- Joins a walking toy figure to the cart it tows, and shows in front of the chest as the figure's hand. One each side; 4,000 a year.
- Datum: front face and lower edge of the chest. The inner face lies 11 mm from the middle plane.
- Gearmotor: two M3 screws cross the part at 12.25 and 29.75 mm back, 35.5 mm up. They must also set its angle.
- Chest: 4 mm thick, with a window 7.4 mm wide from 26 to 40 mm up. It goes on from the front, over the hand.
- Cart: a 4 mm wall with its front face 116.5 mm back. Its opening is 4.3 mm wide and 12.3 mm high, centred 22.5 mm up.
- A crank hub turns below, reaching 20 mm up.
- Load: 48 N mm at the cart wall when the toy is lifted by its cart.
- Indoors; the cart joint is undone by hand.

The bar must leave the gearbox high, clear the crank and reach the cart lower down, all in one plane. A laser-cut 4 mm plywood profile does that in one piece and fits the 4.3 mm opening.

Beside the gearbox it is 13 mm high, from 30 to 43 mm, which leaves 10 mm above the crank hub. It then drops in an S to a 14 mm end at the cart. The 12 mm tab there leaves a 1 mm shoulder above and below to bear on the wall. Notches beyond the wall take a stretched rubber ring, so no tool is needed. Bending is small: even on the tab's neck, 9 × 4 mm, 48 N mm is only 0.9 MPa.

The screw holes are 3.1 mm. Over 17.5 mm, their 0.1 mm of play lets the bar tilt only about 0.3°. The fist, with its three knuckles, lies between 28 and 39 mm up, so the chest window passes over it.

The model, in CadQuery:

```python
"""Drawbar."""

import cadquery as cq

T = 4
TAB_L = 8.6  # from the shoulder to the tip
TAB_LEAD = 1  # lead-in at the tip
NOTCH = 1.5  # depth of the ring's notches
GROOVE = 1.9  # from the panel to the tab's head: it squeezes the ring by 12 to 29% on plywood of 3.8 to 4.2
UNDERCUT = 0.3  # the notches start inside the panel, so that the ring bears on the panel
BODY_TAB = 12
FITTED_HOLE = 3.1  # where a screw also locates the panel: the two motor screws clock a drawbar within 0.35 degrees, 0.6 at its tab
MOUNT_AT, MOUNT_PITCH = 20.5, 17.5
SHAFT_Y, SHAFT_Z = 21, 15
MOUNT_Z = SHAFT_Z + MOUNT_AT
MOUNTS = [(SHAFT_Y + s * MOUNT_PITCH / 2, MOUNT_Z) for s in (-1, 1)]
BAR_BOTTOM, BAR_TOP = 30, 43  # beside the gearbox
HITCH_Z, HITCH_H = 22.5, 14  # at the cart
FINGERS = [(-15.9, 29.6), (-16.2, 32.2), (-16.3, 34.7)]  # centres of the knuckles
FINGER_R = 1.5
CART_Y = 116.5


def rounded(corners):
    """A polygon whose corners (x, y, radius) are rounded."""
    body = cq.Workplane("XY").polyline([c[:2] for c in corners]).close().extrude(T)
    for x, y, r in corners:
        if r:
            body = body.edges("|Z").edges(cq.selectors.NearestToPointSelector((x, y, T / 2))).fillet(r)
    return body


def tab(width):
    """A tab along +y from its shoulder, notched for a ring beyond the panel that it passes."""
    edge, neck = width / 2, width / 2 - NOTCH
    half = [(edge, 0), (edge, T - UNDERCUT), (neck, T - UNDERCUT), (neck, T + GROOVE), (edge, T + GROOVE), (edge, TAB_L - TAB_LEAD), (edge - TAB_LEAD, TAB_L)]
    return cq.Workplane("XY").polyline(half + [(-x, y) for x, y in reversed(half)]).close().extrude(T)


hitch, low, high = CART_Y, HITCH_Z - HITCH_H / 2, HITCH_Z + HITCH_H / 2
drawbar = rounded([(-16, 28.1, 0), (-10, 28.3, 8), (-5, 29.5, 10), (T, BAR_BOTTOM, 0),  # heel of the hand
                   (52, BAR_BOTTOM, 25), (86, low, 60), (hitch, low, 0), (hitch, high, 0), (88, high, 35), (57, BAR_TOP, 35),  # shaft
                   (T, BAR_TOP, 2), (T, 37, 0), (-7.8, 36.4, 0.8), (-10.5, 38.8, 4), (-14.8, 38.8, 2), (-16.3, 36.6, 0)])  # wrist and thumb
for x, y in FINGERS:
    drawbar = drawbar.union(cq.Workplane("XY").moveTo(x, y).circle(FINGER_R).extrude(T))
drawbar = drawbar.union(tab(BODY_TAB).rotate((0, 0, 0), (0, 0, 1), -90).translate((hitch, HITCH_Z, 0)))
drawbar = drawbar.cut(cq.Workplane("XY").pushPoints(MOUNTS).circle(FITTED_HOLE / 2).extrude(T))

result = drawbar
```
